- Upper plate of a racing quadcopter. The battery is strapped on it and a video antenna stands at its front.
- Datum: midpoint of the four rotors, y to the rear, in mm.
- Held on six posts by M3 screws at (±20.7, ±37.6) and (±21.5, -87.5).
- Battery: 34 x 104, 187 g, centred at y = -7 on a soft pad. A 20 wide strap passes round plate and pack at y = -2.
- Antenna jack: thread 6.35 across at (0, -78), clamped by a nut 8 across flats.
- A camera plate 1.5 thick stands below at y = -87.5, with tabs 8 wide at x = ±9.
- Dampers: four holes 4.5 across at (±16, -80.5) and (±16, -47).
- At full thrust the battery presses with 5.8 N.
- Must be light and cheap. 3,000 a year, used outdoors.

With 5.8 N midway between post rows 75 mm apart, the bending moment is 5.8 x 75 / 4 = 109 N mm. The weakest section crosses a chevron window and two edge slots, where 19 mm of the 50 mm width remains. In a 1.5 mm plate that gives 109 / (19 x 1.5² / 6) = 15 MPa. Phenolic laminate stands about 100 MPa, so this cheap sheet is enough, and I rout it.

The plate runs from y = -92 to 42, just past the end posts. Three chevron windows lighten the part under the battery. Further forward, windows round two crossed bars do the same, but I leave out the front one because the antenna jack needs solid plate at y = -78. Its hole is 6.5 mm. The tab slots are 1.6 mm wide. The outer corners are rounded to 4 mm, and the strap goes round the straight edges. Left square, these would chafe the strap until it lets the battery go, so both the upper and lower edges are broken by 0.3 mm from y = -88 to 38, on each side. That is their whole straight length, as the strap is set by hand and nothing on the plate holds it at y = -2. The cutter runs on round the corners and both ends, which leaves no step beside the strap. The broken edges take under 2% off the weakest section's strength, so its stress stays at 15 MPa.

CAD program (CadQuery, mm):

```python
"""Top deck. x and y run from the midpoint of the rotors; z = 0 is the plate's underside. The arm's height counts from the ground and isn't used."""

import math
import cadquery as cq

MOTOR_X, MOTOR_Y = 196 / 2, 155.5 / 2
ARM_SWEEP = 25  # from the cross axis
CORNERS = {"front right": (-1, -1), "front left": (1, -1), "rear left": (1, 1), "rear right": (-1, 1)}
LEG_L = 30
PLATE_T = 1.5
ARM_Z = LEG_L
M3_HOLE = 3.2
CUT_R = 0.8  # inside corners that the router leaves
POST_U, POST_V = 87, 3.7  # a post's place from the motor's axis, along the arm and across it
DECK_W = 50
DECK_CORNER = 4
STRAP_EDGE = 0.3  # the outline is broken above and below, as the battery strap bears on its long edges
FRONT_X, FRONT_Y = 21.5, -87.5  # front posts and nose plate
SLOT_W, SIDE_SLOT_X = 3, 19
TRUSS_BAR = 3.5
TOP_FRONT_Y, TOP_REAR_Y, TOP_NOTCH_W, TOP_NOTCH = -92, 42, 28, 2.5
TOP_SIDE_SLOTS = ((-74, -55), (-32, -14), (-10, 8), (12, 30))
TOP_TRUSS_Y, TOP_TRUSS_W, TOP_TRUSS_L = -62, 23, 36
DAMPER_X, DAMPER_YS, DAMPER_D = 16, (-80.5, -47), 4.5
TOP_CHEVRON_Y, TOP_CHEVRON_PITCH, TOP_CHEVRONS, TOP_CHEVRON = -32, 21, 3, (14, 25, 10)  # width, span, sweep
TOP_SQUARE_X, TOP_SQUARE_Y, TOP_SQUARE = 8.5, -37, 7
TAB_X = 9
TAB_PLAY = 0.1
TAB_SLOT_L = 9.4
ANTENNA_Y = -78
SMA_HOLE = 6.5


def sin(angle):
    return math.sin(math.radians(angle))


def cos(angle):
    return math.cos(math.radians(angle))


def arm_place(corner):
    """The arm's underside at the motor's axis, with x toward the root."""
    sx, sy = corner
    angle = math.degrees(math.atan2(-sy * sin(ARM_SWEEP), -sx * cos(ARM_SWEEP)))
    return cq.Location((sx * MOTOR_X, sy * MOTOR_Y, ARM_Z), (0, 0, 1), angle)


def on_arm(corner, u, v, z=0):
    return (arm_place(corner) * cq.Location((u, v, z))).toTuple()[0]


def in_plan(u, v):
    """A place on each of the four arms, mirrored about both centre lines."""
    x, y, _ = on_arm((1, 1), u, v)
    return [(sx * x, sy * y) for sx, sy in CORNERS.values()]


ARM_POSTS = in_plan(POST_U, POST_V)
FRONT_POSTS = [(-FRONT_X, FRONT_Y), (FRONT_X, FRONT_Y)]
POSTS = ARM_POSTS + FRONT_POSTS


def chevron(width, span, sweep):
    """A slot whose point, at the origin, looks to -x."""
    points = [(0, 0), (sweep, -span / 2), (sweep + width, -span / 2), (width, 0), (sweep + width, span / 2), (sweep, span / 2)]
    return cq.Workplane("XY").polyline(points).close().extrude(PLATE_T).edges("|Z").fillet(CUT_R)


def truss(width, length, front=True):
    """Triangular windows round two crossed bars; without the front one if that place is needed."""
    windows = cq.Workplane("XY").rect(width, length).extrude(PLATE_T)
    if not front:
        corner_points = [(0, 0), (-width / 2, -length / 2), (width / 2, -length / 2)]
        windows = windows.cut(cq.Workplane("XY").polyline(corner_points).close().extrude(PLATE_T))
    bar = cq.Workplane("XY").rect(2 * length, TRUSS_BAR).extrude(PLATE_T)
    for side in (-1, 1):
        windows = windows.cut(bar.rotate((0, 0, 0), (0, 0, 1), side * math.degrees(math.atan2(length, width))))
    return windows.edges("|Z").fillet(CUT_R)


def deck_slots(spans):
    """The slots along both edges of a deck, and those for the nose plate's tabs."""
    slots = cq.Workplane("XY")
    for y0, y1 in spans:
        slots = slots.pushPoints([(-SIDE_SLOT_X, (y0 + y1) / 2), (SIDE_SLOT_X, (y0 + y1) / 2)]).slot2D(y1 - y0, SLOT_W, 90)
    slots = slots.pushPoints([(-TAB_X, FRONT_Y), (TAB_X, FRONT_Y)]).slot2D(TAB_SLOT_L, PLATE_T + TAB_PLAY)
    return slots.extrude(PLATE_T)


outline = [
    (-DECK_W / 2, TOP_FRONT_Y),
    (DECK_W / 2, TOP_FRONT_Y),
    (DECK_W / 2, TOP_REAR_Y),
    (TOP_NOTCH_W / 2 + TOP_NOTCH, TOP_REAR_Y),
    (TOP_NOTCH_W / 2, TOP_REAR_Y - TOP_NOTCH),
    (-TOP_NOTCH_W / 2, TOP_REAR_Y - TOP_NOTCH),
    (-TOP_NOTCH_W / 2 - TOP_NOTCH, TOP_REAR_Y),
    (-DECK_W / 2, TOP_REAR_Y),
]
deck = (
    cq.Workplane("XY")
    .polyline(outline)
    .close()
    .extrude(PLATE_T)
    .edges("|Z")
    .filter(lambda e: abs(e.Center().x) > DECK_W / 2 - 1)
    .fillet(DECK_CORNER)
    .edges("|Z")
    .filter(lambda e: abs(e.Center().x) < TOP_NOTCH_W / 2 + TOP_NOTCH + 1)
    .fillet(2)
    .faces("<Z or >Z")
    .edges()
    .chamfer(STRAP_EDGE)  # before the windows are cut, so that only the outline is broken
)

squares = (
    cq.Workplane("XY")
    .pushPoints([(-TOP_SQUARE_X, TOP_SQUARE_Y), (TOP_SQUARE_X, TOP_SQUARE_Y)])
    .rect(TOP_SQUARE, TOP_SQUARE)
    .extrude(PLATE_T)
    .edges("|Z")
    .fillet(1)
)
deck = (
    deck.cut(deck_slots(TOP_SIDE_SLOTS))
    .cut(truss(TOP_TRUSS_W, TOP_TRUSS_L, front=False).translate((0, TOP_TRUSS_Y, 0)))
    .cut(squares)
)
window = chevron(*TOP_CHEVRON).rotate((0, 0, 0), (0, 0, 1), 90)
for k in range(TOP_CHEVRONS):
    deck = deck.cut(window.translate((0, TOP_CHEVRON_Y + k * TOP_CHEVRON_PITCH, 0)))

deck = (
    deck.faces(">Z")
    .workplane(origin=(0, 0, PLATE_T))
    .pushPoints(POSTS)
    .hole(M3_HOLE)
    .pushPoints([(side * DAMPER_X, y) for side in (-1, 1) for y in DAMPER_YS])
    .hole(DAMPER_D)
    .pushPoints([(0, ANTENNA_Y)])
    .hole(SMA_HOLE)
)

result = deck
```
